Please design the piece that turns a toy's turret and holds it down on the hull. Datum: pan axis, z = 0 on top of the hull's collar, front at -y, in mm.

- Collar: its bore is 30.3 at z = 0 and 30.6 at its lower end, z = -14.3, where it is 34 across outside. Stop faces on the outside of the collar lie 3.3 behind the axis, from 16 to 20 out on each side, and run upward from z = -13.9. They must limit the turret to 90° each way, taking 110 N.
- Drive: a pinion of 12 teeth, module 0.8, shift +0.3, 26.4 behind the axis, from z = -19.5 to -14.2. It delivers up to 88 N mm.
- Yoke: two halves slide in from ±x. Their floor, 2.3 thick from z = 0.1, has edges 27.4 apart that must lock to you.
- Eight leads of 1 mm pass up the middle.

A hand on the barrel lifts the yoke with 160 N. The turret's belly passes at z = 11. Quantity: 60,000 a year.

Gear, bearing and clamp share one axis, so they are one PA6 moulding; nylon runs well in the collar's plastic bore.

The 26.4 mm centre distance asks for 54 teeth. They are 4 mm wide, and their upper face sits 0.2 mm under the collar, so the gear also keeps the turret from lifting out. The journal is 30.0 mm at z = 0 and widens downward with the bore, leaving about 0.3 mm of play. Its own bore of 23.6 mm passes the leads with room to twist.

Two flat grooves, 27 mm apart and 2.6 mm high, receive the yoke's floor from the sides. They turn the yoke and hold it down. The shoulders above are 1.9 mm thick with about 8 mm² of seat each, so 160 N on one alone is 20 MPa. Side cores form the grooves.

A lug on the gear, 6 × 2.4 mm, meets the stops; 110 N shears it at 8 MPa. A 2 mm recess underneath evens out the thickness.

CAD program (FreeCAD, mm):

```python
"""Pan gear. Gear, journal and neck in one; z = 0 is the collar's top. The turret's leads rise through it."""

import FreeCAD as App
import Part
from FreeCAD import Vector
from math import acos, cos, degrees, pi, radians, sin, tan


def polar(radius, angle):
    return Vector(radius * cos(radians(angle)), radius * sin(radians(angle)), 0)


FINE_DRAFT = 0.6
SHIFT = 0.3
BACKLASH = 0.1
AIM_MODULE = 0.8
AIM_TEETH = 54
AIM_WIDTH = 4
YOKE_FLOOR = 0.1
PAN_JOURNAL = 30
PAN_BORE = 23.6
PAN_FLATS = 27
PAN_GEAR_Z = -18.5
NECK_PLATE = 2.3  # the yoke's floor where it keys into the pan gear
PAN_LUG = 6


def gain(length, draft=FINE_DRAFT):
    return abs(length) * tan(radians(draft))


def peg(d, small, big):
    """A boss or cored hole: d across at station small, growing toward station big."""
    length = abs(big - small)
    return Part.makeCone(d / 2, d / 2 + gain(length), length, Vector(0, 0, small), Vector(0, 0, big - small))


def turned(profile):
    """A body of revolution from (station, radius) corners."""
    corners = [Vector(0, r, s) for s, r in profile]
    section = Part.Face(Part.makePolygon(corners + corners[:1]))
    return section.revolve(Vector(0, 0, 0), Vector(0, 0, 1), 360)


def gear_face(module, teeth, shift):
    """Involute teeth of 20 degrees, the first on +x."""
    pitch, pressure = module * teeth / 2, radians(20)
    base, root, tip = pitch * cos(pressure), pitch + module * (shift - 1.25), pitch + module * (shift + 1)

    def involute(angle):
        return tan(angle) - angle

    def half(r):
        return degrees((pi / 2 + 2 * shift * tan(pressure) - BACKLASH) / teeth + involute(pressure) - involute(acos(base / r)))

    edges = []
    for k in range(teeth):
        middle, following = 360 * k / teeth, 360 * (k + 1) / teeth
        rising = [polar(r, middle - half(r)) for r in (root, (root + tip) / 2, tip)]
        falling = [polar(r, middle + half(r)) for r in (tip, (root + tip) / 2, root)]
        valley = [polar(root, a) for a in (middle + half(root), (middle + following) / 2, following - half(root))]
        edges.append(Part.Arc(*rising).toShape())
        edges.append(Part.LineSegment(rising[-1], falling[0]).toShape())
        edges.append(Part.Arc(*falling).toShape())
        edges.append(Part.Arc(*valley).toShape())
    return Part.Face(Part.Wire(edges))


top = PAN_GEAR_Z + AIM_WIDTH

gear = gear_face(AIM_MODULE, AIM_TEETH, -SHIFT).extrude(Vector(0, 0, AIM_WIDTH))
gear.Placement = App.Placement(Vector(0, 0, PAN_GEAR_Z), App.Rotation(Vector(0, 0, 1), 90))

journal = peg(PAN_JOURNAL - 0.1, 4.5, top)
lug = Part.makeBox(PAN_LUG, 2.4, 3, Vector(-PAN_LUG / 2, -20, top))  # the lug meets the collar's stop ribs
gear = gear.multiFuse([journal, lug]).removeSplitter()

web = turned([(PAN_GEAR_Z, 14.4), (PAN_GEAR_Z + 2, 14.6), (PAN_GEAR_Z + 2, 18.4), (PAN_GEAR_Z, 18.6)])
gear = gear.cut(web)
gear = gear.cut(peg(PAN_BORE, 4.5, PAN_GEAR_Z))

groove = Part.makeBox(2 * PAN_JOURNAL, PAN_JOURNAL - PAN_FLATS / 2, YOKE_FLOOR + NECK_PLATE + 0.2,
                      Vector(-PAN_JOURNAL, PAN_FLATS / 2, 0))
for angle in (0, 180):
    gear = gear.cut(groove.rotated(Vector(0, 0, 0), Vector(0, 0, 1), angle))

result = gear.removeSplitter()
Part.show(result)
```
